If the control fails, a robot's turning frame has to be stopped before it tears its cables. Your part rides on the frame and strikes a fixed block on the base. An overrun at full speed, with the full load 1.8 m out, brings 3.5 kJ. Frame and base must survive it; your part may be scrapped, and a new one must go in from above.

Heights are from the robot's mounting face. The frame has a 45 mm bore, 290 mm from the turning axis, open from 466 down to 356 mm. A 9 mm hole for an M8 screw enters it from the front at 452 mm; the screw's head seats 40 mm from the bore's axis. The block's top is at 243 mm. Ribs on the base reach 194 mm along the path. One per robot, 600 a year, outdoors never, washed often.

3.5 kJ is too much to take elastically, so the pin is meant to bend and be renewed. It is turned from quenched and tempered 42CrMo4 and painted.

A 44.8 mm round bar yields right through at 44.8³ / 6 x 680 N/mm² = 10.2 kN m; this steel starts to yield at about 650 and hardens as it bends. The free length from the frame to the block's top edge is 113 mm, so the push is about 90 kN. Bending by 20° then absorbs 10.2 x 0.35 = 3.6 kJ.

The free length has no groove or hole that could start a crack. The M8 cross thread sits at 452 mm, up inside the bore. The pin ends at 206 mm: it overlaps the block by 37 mm and clears the ribs by 12. A collar, 52 mm across and 6 mm thick, rests on the frame. After an overrun the bent end is sawn off under the frame, so that the rest can be drawn out upward.

The part in build123d (millimetres):

```python
"""Stop pin."""

import math
from collections import namedtuple
from build123d import *

STOCK = 4
LEAD_IN, REAM_STOCK = 0.8, 0.3
DRILL_POINT, JIG_POINT, SINK_ANGLE = 140, 118, 60
PITCH = {3: 0.5, 4: 0.7, 5: 0.8, 6: 1, 8: 1.25, 10: 1.5, 12: 1.75, 16: 2, 20: 2.5, 24: 3}
STOP_D = 45
STOP_BOSS_TOP = 466
STOP_SCREW_Z = 452
Seat = namedtuple("Seat", "at z angle")
FORWARD_SEAT, BACK_SEAT = Seat((428, 589), -76, 95), Seat((51, 860), -76, 39)  # axis 2, on the frame
UP_SEAT, DOWN_SEAT = Seat((140, 528), 102, 112), Seat((366, 902), 133, 148)  # axis 3, on the frame
OPEN_SEAT, SHUT_SEATS = Seat((696, 98), -4, 90), [Seat((772, -44), z, -63) for z in (63, -63)]  # on the lower arm
Eye = namedtuple("Eye", "x y r")


def polar(radius, angle, about=(0, 0)):
    return about[0] + radius * math.cos(math.radians(angle)), about[1] + radius * math.sin(math.radians(angle))


def grid(length, width, about=(0, 0)):
    return [(about[0] + i * length / 2, about[1] + j * width / 2) for i, j in ((1, 1), (-1, 1), (-1, -1), (1, -1))]


def oblong(length, width, radius, about=(0, 0)):
    return [(x, y, radius) for x, y in grid(length, width, about)]


def outline(stations):
    """A face through corners (x, y), rounded corners (x, y, r) and round eyes, taken anticlockwise."""
    spots = [(Vector(s[0], s[1]), s.r if isinstance(s, Eye) else 0) for s in stations]
    ways = []
    for (a, ra), (b, rb) in zip(spots, spots[1:] + spots[:1]):
        ways.append(math.atan2((b - a).Y, (b - a).X) + math.asin((ra - rb) / (b - a).length))
    along = lambda way: Vector(math.cos(way), math.sin(way))
    turns = []
    for k, (station, (centre, radius)) in enumerate(zip(stations, spots)):
        way, turn = ways[k - 1], (ways[k] - ways[k - 1]) % math.tau
        if not radius and len(station) > 2 and station[2]:
            turn -= math.tau * (turn > math.pi)
            radius = math.copysign(station[2], turn)
            centre = centre - along(way) * radius * math.tan(turn / 2) + along(way + math.pi / 2) * radius
        turns.append([centre + along(way + turn * f - math.pi / 2) * radius for f in ((0, 0.5, 1) if radius else (0,))])
    edges = []
    for here, after in zip(turns, turns[1:] + turns[:1]):
        edges += [Edge.make_three_point_arc(*here)] if len(here) > 1 else []
        edges += [Edge.make_line(here[-1], after[0])] if (after[0] - here[-1]).length > 1e-6 else []
    return Face(Wire(edges))


def prism(stations, z0, z1):
    return Solid.extrude(Pos(0, 0, z0) * outline(stations), (0, 0, z1 - z0))


def turned(profile):
    """A solid of revolution about Z through (radius, z) or (radius, z, fillet)."""
    return Solid.revolve(Plane.XZ * outline(profile), 360, Axis.Z)


def tube(outside, bore, z0, z1):
    return turned([(bore / 2, z0), (outside / 2, z0), (outside / 2, z1), (bore / 2, z1)])


SIDES = {
    "+Z": Plane.XY, "-Z": Plane((0, 0, 0), (1, 0, 0), (0, 0, -1)),
    "+Y": Plane((0, 0, 0), (1, 0, 0), (0, 1, 0)), "-Y": Plane((0, 0, 0), (1, 0, 0), (0, -1, 0)),
    "+X": Plane((0, 0, 0), (0, 1, 0), (1, 0, 0)), "-X": Plane((0, 0, 0), (0, -1, 0), (-1, 0, 0)),
    **{seat: Plane((*seat.at, seat.z), (*polar(1, seat.angle - 90), 0), (*polar(1, seat.angle), 0)) for seat in (FORWARD_SEAT, BACK_SEAT, UP_SEAT, DOWN_SEAT, OPEN_SEAT, *SHUT_SEATS)},
}
SIDES["+Y, down at the deck"] = SIDES["+Y"]
Land = namedtuple("Land", "name at d z hole stock", defaults=(0, STOCK))
Flat = namedtuple("Flat", "name at length width z stock corner", defaults=(STOCK, 10))
Bore = namedtuple("Bore", "name at d top depth hole fit", defaults=(0, False))  # fit: True for H7, or another class
Groove = namedtuple("Groove", "name at d top depth hole")
Flank = namedtuple("Flank", "name at length top depth")  # an upright face that looks along -X
Drill = namedtuple("Drill", "name at d top depth ream sink", defaults=(False, 0))
Tap = namedtuple("Tap", "name at d top depth through pitch", defaults=(False, 0))


def pitch_of(tap):
    return tap.pitch or PITCH[tap.d]


def point_of(d, angle=DRILL_POINT):
    return d / 2 / math.tan(math.radians(angle / 2))


def tap_depths(tap):
    """How deep the tap and its drill go."""
    tapped = tap.depth + 2.5 * pitch_of(tap) * tap.through
    return tapped, tapped + 2.5 * pitch_of(tap)


def room_of(cut, point):
    """What one feature takes away."""
    if isinstance(cut, Flat):
        return prism(oblong(cut.length, cut.width, cut.corner), cut.z, cut.z + cut.stock + 1)
    if isinstance(cut, Land):
        return tube(cut.d, 0, cut.z, cut.z + cut.stock + 1)
    if isinstance(cut, Flank):
        return prism(oblong(2 * STOCK, cut.length, 0, (-STOCK, 0)), cut.top - cut.depth, cut.top)
    r, top, floor = cut.d / 2, cut.top, cut.top - cut.depth
    if isinstance(cut, Groove):
        return tube(cut.d, 0, floor, top)
    if isinstance(cut, Tap):
        core, (tapped, drilled) = cut.d - pitch_of(cut), tap_depths(cut)
        return turned([(0, top - drilled - point_of(core, point)), (core / 2, top - drilled), (core / 2, top - tapped), (r, top - tapped), (r, top + 1), (0, top + 1)])
    lead = LEAD_IN * bool(cut.fit) if isinstance(cut, Bore) else max(cut.sink / 2 - r, 0)
    tip = point_of(cut.d, point) if isinstance(cut, Drill) else 0
    steep = point_of(2, SINK_ANGLE) if isinstance(cut, Drill) else 1
    mouth = [(r, top - lead * steep), (r + lead + 0.2 / steep, top + 0.2), (0, top + 0.2)] if lead else [(r, top + 1), (0, top + 1)]
    if isinstance(cut, Drill) and cut.sink:  # the drill runs on below the reamer
        return turned([(0, floor - 1 - point_of(cut.d - REAM_STOCK)), (r - REAM_STOCK / 2, floor - 1), (r - REAM_STOCK / 2, floor), (r, floor), *mouth])
    return turned([(0, floor - tip), (r, floor), *mouth])


def machine(features, point=DRILL_POINT):
    """Cuts the features from the part that is being built."""
    for side, cuts in features.items():
        for cut in cuts:
            room = room_of(cut, point)
            add([SIDES[side].location * Pos(*at) * room for at in cut.at], mode=Mode.SUBTRACT)


def jig_drill(*lists):
    for features in lists:
        machine(features, JIG_POINT)


Step = namedtuple("Step", "d to pitch ground", defaults=(0, False))
STOP_PIN = (206, [Step(STOP_D - 0.2, STOP_BOSS_TOP), Step(STOP_D + 7, STOP_BOSS_TOP + 6)])
STOP_PIN_HOLES = {"+X": [Tap("keeper screw", [(0, STOP_SCREW_Z)], 8, STOP_D / 2, 16)]}


def end_chamfer(step):
    return 0.7 * step.pitch or 0.5


def shaft_profile(start, steps):
    profile, z = [], start
    for before, step, after in zip([None, *steps], steps, [*steps[1:], None]):
        r = step.d / 2
        low, high = (end_chamfer(step) if other is None or other.d < step.d - 1.5 and not is_relief(other, steps) else 0 for other in (before, after))
        profile += [(r - low, z)] * bool(low) + [(r, z + low), (r, step.to - high)] + [(r - high, step.to)] * bool(high)
        z = step.to
    return profile


def shaft(start, steps, bore=0):
    return turned([(bore / 2, start), *shaft_profile(start, steps), (bore / 2, steps[-1].to)])


def is_relief(step, steps):
    k = steps.index(step)
    return 0 < k < len(steps) - 1 and step.d < min(steps[k - 1].d, steps[k + 1].d)


blank = shaft(*STOP_PIN)
features = {}
holes = STOP_PIN_HOLES

with BuildPart() as part:
    add(blank)
    machine(features)
    jig_drill(holes)

result = part.part
```
